A carry handle is screwed to the sloping stern of a plastic-skinned survey boat, and the skin is only 2.5 mm thick. We need the piece behind the skin that each end of the handle is screwed to.

Each end has two M5 × 12 screws, 18 mm apart. Their heads sit 4 mm above the skin's outer face. Nobody can reach the inside once the boat is closed, and no water may get in past the screws.

The laden boat weighs 32 kg. With all of it on the handle and a snatch factor of two, each end pulls outward with about 320 N. Two per boat, 240 a year.

Nobody can hold a nut in there, so the piece needs its own threads and is bonded in before the boat is closed. The outward pull presses it against the skin, so the adhesive needs little strength: it keeps the piece in place and seals it to the skin.

I use 6061-T6, which holds M5 threads well. The outline is cut by laser from 12 mm plate, then drilled and tapped.

The size is 36 × 14 mm with 3 mm corners. Less the screw holes, about 450 mm² bears on the skin: 320 / 450 = 0.7 MPa, which ASA or a similar plastic bears easily.

The threads are blind, so water that creeps along a screw ends in the hole. It could still get in between skin and plate, so the adhesive must lie in an unbroken ring round each hole. They are 8 mm deep in a hole of 9.5, which leaves 2.5 mm of metal. The screws reach 12 - 4 - 2.5 = 5.5 mm into them, more than one diameter, and can't touch bottom.

The part in build123d (millimetres):

```python
"""Handle backing."""

from build123d import *

SIDES = (-1, 1)
PITCH = {3: 0.5, 4: 0.7, 5: 0.8, 6: 1.0, 8: 1.25}
BACKING_T, BACKING_TAPPED = 12, 8  # plates bonded behind the skin, with adhesive all round each hole as the seal; their threads are blind, so no water gets through the plate


def both(points):
    """Starboard points with their port twins."""
    return [(side * x, *rest) for x, *rest in points for side in SIDES]


HANDLE_PITCH = 18
HANDLE_BACKING = (36, 14)
HANDLE_BACKING_HOLES = both([(HANDLE_PITCH / 2, 0)])
size = HANDLE_BACKING
places = HANDLE_BACKING_HOLES
d = 5
braces = ()

with BuildPart() as part:
    with BuildSketch() as outline:
        Rectangle(*size)
        for width, height, y in braces:
            with Locations((0, y)):
                Rectangle(width, height)
        fillet(outline.vertices(), 3)
    extrude(amount=BACKING_T)
    with Locations(*[(*at, BACKING_T) for at in places]):
        Hole(d / 2, BACKING_TAPPED)
        Hole((d - PITCH[d]) / 2, BACKING_TAPPED + 1.5)

result = part.part
```
